Design the gripping faces for a robot's parallel jaws. They hold an astronaut's handrail, 35 by 19 mm with edges rounded to 9.4, without marking it. The 35 mm side lies along the closing direction.

Take the middle of the shut jaws as zero. Each jaw has a recess 90 mm long and 54 high, open at both ends, centred on the rail, with its floor 27 mm from the middle. The floor has four M3 threads at ±20 along the rail and ±19 across it. The jaws themselves come to 0.5 mm from the middle.

Each jaw presses with 311 N, and the rail may carry 133 N across its length. The pads live in fresh water and get worn, so they should be quick to change. Four a year.

A plastic pad spares the rail. I choose acetal because it takes up little water and nearly keeps its size; nylon would swell far more in the recess. Four a year are milled from block.

The pad fills the recess: 90 long, 53.6 high and 26.5 thick, with its face 0.5 from the middle. Its height, held to give or take 0.1, leaves 0.4 mm of play, because soaked acetal grows by 0.2% or more, here at least 0.11 mm. With a close fit of 0.05 mm it would jam and not come out quickly. The tallest pad still has 0.3 mm, enough even for growth of 0.5%, or 0.27 mm.

A groove across the face holds the rail. It is 21 high, so the 19 mm rail enters with 1 mm on each side. Its floor is 17.5 from the middle, so two pads close on exactly 35 mm with their faces still 1 mm apart. All the force therefore goes into the rail. Corners of 10 mm radius follow its rounded edges. The rail still touches the floor only along a narrow strip. If that is 0.5 mm wide, 311 N over 90 mm gives 7 MPa, which acetal carries easily.

The groove's rounded corners carry the 133 N. The rail moves about 0.5 mm sideways and climbs them until the jaws' force balances it, at a slope of 133 / (2 × 311), or 12°. So that load does not depend on friction. Behind the groove 9.5 mm remains. Four M3 screws sit with their heads 4.5 below the face, where they cannot touch the rail.

The part in build123d (millimetres):

```python
"""Jaw pad. x is measured from the middle of the shut jaws, y runs along the rail, and the rail's middle is at z = 287."""

import math
from build123d import *

EDGE = 0.5  # outline's usual corner break; the groove is cut without it
FIT = 0.2  # play above and below the pad in its recess: soaked acetal grows
GAP = 0.5  # from the middle of the shut jaws to the pad's face
CLEARANCE = {3: 3.4, 4: 4.5, 5: 5.5, 6: 6.6, 8: 9, 10: 11}
CAP_HEAD = {3: 5.5, 4: 7, 5: 8.5, 6: 10, 8: 13, 10: 16, 12: 18}
JAW_W = 90
PAD_X = 27
PAD_Z = (260, 314)
GRIP_Z = 287
RAIL_W = 35
RAIL_T = 19


class Via(tuple):
    """A point on an arc between its two neighbours."""


def outline(points, edge=EDGE, plane=Plane.XZ):
    """A closed section. Square outer corners are broken by edge; a third number is a corner's own chamfer, or its radius if negative."""
    spots = [Vector(p[0], p[1]) for p in points]
    sense = math.copysign(1, sum(a.cross(b).Z for a, b in zip(spots, spots[1:] + spots[:1])))
    path = []
    for k, (point, p) in enumerate(zip(points, spots)):
        before, after = k - 1, (k + 1) % len(points)
        u, v = spots[before] - p, spots[after] - p
        angle = math.radians(u.get_angle(v))
        plain = p.X > 0 and not any(isinstance(points[i], Via) for i in (before, k, after))
        outer = plain and v.cross(u).Z * sense > 0 and angle < 1.8 and min(u.length, v.length) > 2.9 * edge
        size = point[2] if len(point) > 2 else edge * outer
        u, v = u.normalized(), v.normalized()
        if size > 0:
            path += [(p + u * size, False), (p + v * size, False)]
        elif size < 0:
            leg, rise = -size / math.tan(angle / 2), -size / math.sin(angle / 2) + size
            path += [(p + u * leg, False), (p + (u + v).normalized() * rise, True), (p + v * leg, False)]
        else:
            path.append((p, isinstance(point, Via)))
    with BuildSketch(plane) as section:
        with BuildLine():
            for (a, a_on_arc), (b, b_on_arc), (c, _) in zip(path, path[1:] + path[:1], path[2:] + path[:2]):
                if b_on_arc:
                    ThreePointArc(a, b, c)
                elif not a_on_arc and (b - a).length > 1e-6:
                    Line(a, b)
        make_face()
    return section.sketch


def prism(points, low, high, plane=Plane.XY, mode=Mode.ADD):
    extrude(outline(points, 0, plane.offset(low)), high - low, plane.z_dir, mode=mode)


def block(x, y, z, mode=Mode.ADD):
    with Locations((sum(x) / 2, sum(y) / 2, sum(z) / 2)):
        Box(x[1] - x[0], y[1] - y[0], z[1] - z[0], mode=mode)


def at(x, y, z, way=(0, 0, 1)):
    """A place on a face; way points out of the metal."""
    return Location(Plane((x, y, z), x_dir=(0, 1, 0) if abs(way[0]) > 0.9 else Vector(1, 0, 0) - Vector(way) * way[0], z_dir=way))


def sunk(places, depth):
    return [p * Pos(0, 0, -depth) for p in places]


def drill(places, d, depth, above=0):
    with Locations(*sunk(places, -above)):
        Cylinder(d / 2, depth + above, align=(Align.CENTER, Align.CENTER, Align.MAX), mode=Mode.SUBTRACT)


def counterbore(places, size, depth, above):
    """places are the seats of the heads."""
    drill(places, CLEARANCE[size], depth)
    drill(places, CAP_HEAD[size] + (0.5 if size == 4 else 1), 0, above)


PAD_SEATS = [at(8, y, z, (-1, 0, 0)) for y in (-20, 20) for z in (GRIP_Z - 19, GRIP_Z + 19)]
PAD_GROOVE = RAIL_T / 2 + 1

with BuildPart() as pad:
    block((GAP, PAD_X), (-JAW_W / 2, JAW_W / 2), (PAD_Z[0] + FIT, PAD_Z[1] - FIT))
    prism([(0, -PAD_GROOVE), (RAIL_W / 2, -PAD_GROOVE, -10), (RAIL_W / 2, PAD_GROOVE, -10), (0, PAD_GROOVE)], -JAW_W, JAW_W, Plane.XZ.shift_origin((0, 0, GRIP_Z)), Mode.SUBTRACT)
    counterbore(PAD_SEATS, 3, PAD_X, 8)

result = pad.part
```
